A towing robot pulls a wheelchair by its two upright front tubes. This part grips one tube and holds the end of one tow tube.

- Datum: the axis of a 22 mm chair tube, at the tow tube's height.
- Chair tube: 22 to 25.4 mm, in a slit rubber liner 26.4 mm across and 40 mm long.
- A separate cap closes on the far side with four M5 screws, 39 mm apart across and 22 mm apart in height. On a 22 mm tube a gap of 8 mm must stay between cap and body; on a 25.4 mm tube it grows to about 13 mm.
- Tow tube: 19 mm in diameter, ending 25 mm from the datum. A 6 mm quick-release pin runs level across it, 42 mm from the datum.
- The tow tube tilts 15 degrees up and down about that pin, and must stop there.
- Pull: 150 N. Rain, daily handling, four a year.

Grip, hinge and stop meet in a small space, so I mill one block of 6061-T6, 50 × 52 × 40 mm, and anodise it black.

The jaw is a vee with a rounded root. It centres any tube in the range, where a round bore would fit only one. On a 22 mm tube the face stands 4 mm back from the axis, half of the gap to the cap.

For the tow tube I mill a cradle 19.6 mm wide, open at the top and at the robot's end. Its floor lies 13.6 mm below the axis. At 15 degrees the tube touches the floor at the mouth one way and near its own end the other way, so the cradle is the stop. The cradle begins 19 mm from the datum, 6 mm clear of the tube's end.

Walls of 15 mm on both sides carry the 6.2 mm pin hole, where 150 N gives under 1 MPa, and leave room for the four M5 threads, 17 mm deep.

The model, in FreeCAD:

```python
"""Clamp body. Its origin lies on the wheelchair's tube; the drawbar's end swings in the cradle at -y, whose floor stops it."""

import FreeCAD as App
import Part
from FreeCAD import Vector
from math import cos, radians, sin

SIDES = (1, -1)  # both ways from the middle
BAR_D = 19
CLAMP_W = 50
CLAMP_H = 40
CLAMP_L = 56
JAW = 26
JAW_R = 8.5
JAW_GAP = 8
CLAMP_PITCH = (39, 22)
CRADLE_W = 19.6
CRADLE_END = 19
CRADLE_R = 4.5
LOCK_PIN_AT = 42
LOCK_PIN_HOLE = 6.2
CLAMP_SWING = 15


def sind(angle):
    return sin(radians(angle))


def cosd(angle):
    return cos(radians(angle))


CRADLE_FLOOR = round((BAR_D / 2 + (CLAMP_L - LOCK_PIN_AT) * sind(CLAMP_SWING)) / cosd(CLAMP_SWING), 1)


def grid(x_pitch, y_pitch):
    return [(i * x_pitch / 2, j * y_pitch / 2) for i in SIDES for j in SIDES]


def upright(shape):
    """The edges that run along z."""
    return [e for e in shape.Edges if abs(e.tangentAt(e.FirstParameter).z) > 0.99]


def jaws():
    """The two vees, as they stand round the thinnest tube and its liner."""
    block = Part.makeBox(JAW, JAW, 2 * CLAMP_H, Vector(-JAW / 2, -JAW / 2, -CLAMP_H))
    block = block.makeFillet(JAW_R, upright(block))
    return block.rotated(Vector(0, 0, 0), Vector(0, 0, 1), 45)


body = Part.makeBox(CLAMP_W, CLAMP_L - JAW_GAP / 2, CLAMP_H, Vector(-CLAMP_W / 2, -CLAMP_L, -CLAMP_H / 2))
body = body.makeFillet(6, [e for e in upright(body) if e.CenterOfMass.y < -CLAMP_L + 0.1])
body = body.cut(jaws())

cradle = Part.makeBox(CRADLE_W, CLAMP_L, CLAMP_H, Vector(-CRADLE_W / 2, -CRADLE_END - CLAMP_L, -CRADLE_FLOOR))
body = body.cut(cradle.makeFillet(CRADLE_R, upright(cradle)))

body = body.cut(Part.makeCylinder(LOCK_PIN_HOLE / 2, 2 * CLAMP_W, Vector(-CLAMP_W, -LOCK_PIN_AT, 0), Vector(1, 0, 0)))
for x, z in grid(*CLAMP_PITCH):
    body = body.cut(Part.makeCylinder(2.5, 17, Vector(x, -JAW_GAP / 2, z), Vector(0, -1, 0)))  # M5

result = body
Part.show(result)
```
